This wall closes the front end of a water trough under a stone-cutting table. It must be watertight, and splash must not run down between trough and frame.

Datum: underside of the trough's floor at its front end. The trough is 2 mm stainless 304. Its floor is 1556 mm wide outside, and its flanks lean outward to 1670 mm at 198 mm up. Frame legs leave 1670 mm between them.

A steel sill tube crosses in front. Its rear face is about 5 mm ahead of the trough's end and its top is 94 mm above datum. Roller brackets stand on the sill, their rear edges 18 mm ahead of its rear face. The trough slopes 1 in 100 away from here.

Abrasive slurry wets it all day. 200 a year.

Constant slurry and a watertight joint to a 304 trough point to the same 2 mm sheet, laser-cut and welded to the trough's end.

The wall is a plain rectangle 1660 mm long, 5 mm short of the legs on each side. It does not follow the trough's section. It stands proud of the flanks and reaches 10 mm below the floor, which leaves a ledge for the weld all round and makes the cut length uncritical.

One fold closes the gap to the sill. At 97 mm above datum the sheet turns forward into a 20 mm lip. Its underside is just under 1 mm above the sill, room for a bead of sealant. The lip covers about 14 mm of the sill and ends some 3 mm short of the roller brackets. The fold also stiffens the long upper edge.

The fold alone leaves the two corners at the legs open. At 97 mm up the flanks are only 1612 mm wide outside, so the last 24 mm of a bare lip at each end drains down outside the trough, and the 5 mm beside the leg is open too. A three-cornered plate of the same sheet therefore stands on the fold at each end, in line with the wall. It is 26 mm wide at the lip and 90 mm high, so that its slanting edge lies on the flank's end, and it is welded to both. Sealant fills the 5 mm to the leg, from the sill up to where the flank meets the leg at 198 mm.

The part in build123d (millimetres):

```python
"""Front trough wall. Its lip lies over the sill, on a bead of sealant."""

from build123d import *

SHEET = 2
WALL_W, FRONT_WALL_H, WALL_LIP = 1660, 97, 20
WALL_DROP, WALL_EAR = 10, (26, 90)


def outline(*corners, mode=Mode.ADD):
    """A polygon through the corners, in the sketch being drawn."""
    area = sum(a[0] * b[1] - a[1] * b[0] for a, b in zip(corners, corners[1:] + corners[:1]))
    Polygon(*(corners if area > 0 else corners[::-1]), align=None, mode=mode)


def far_face(t, corners):
    """The corners of a sheet's other face, which lies t to the left."""
    ways = [(Vector(b) - Vector(a)).normalized() for a, b in zip(corners, corners[1:])]
    lefts = [Vector(-w.Y, w.X) for w in (ways[0], *ways, ways[-1])]
    return [tuple(Vector(p) + (a + b) * (t / (1 + a.dot(b))))[:2] for p, a, b in zip(corners, lefts, lefts[1:])]


def folded(plane, t, *corners, r=None):
    """The section of a folded sheet: one face runs through the corners, the metal lies to its left, the inside radius is r, or t."""
    back, r = far_face(t, corners), r or t
    with BuildSketch(plane) as section:
        outline(*corners, *back[::-1])
        for before, corner, after, twin in zip(corners, corners[1:], corners[2:], back[1:]):
            turns_left = (Vector(corner) - Vector(before)).cross(Vector(after) - Vector(corner)).Z > 0
            inside, outside = (twin, corner) if turns_left else (corner, twin)
            fillet(section.vertices().sort_by_distance((*inside, 0))[0], r)
            fillet(section.vertices().sort_by_distance((*outside, 0))[0], r + t)
    return section.sketch


with BuildPart() as wall:
    extrude(folded(Plane.YZ, SHEET, (0, -WALL_DROP), (0, FRONT_WALL_H), (-WALL_LIP, FRONT_WALL_H)), WALL_W / 2, both=True)
    with BuildSketch(Plane.XZ):  # plates that close the corners between flanks and legs; their feet run into the bend, for the weld
        for s in (-1, 1):
            end, inner = s * WALL_W / 2, s * (WALL_W / 2 - WALL_EAR[0])
            outline((inner, FRONT_WALL_H - SHEET), (end, FRONT_WALL_H - SHEET), (end, FRONT_WALL_H + WALL_EAR[1]), (inner, FRONT_WALL_H))
    extrude(amount=SHEET)

result = wall.part
```
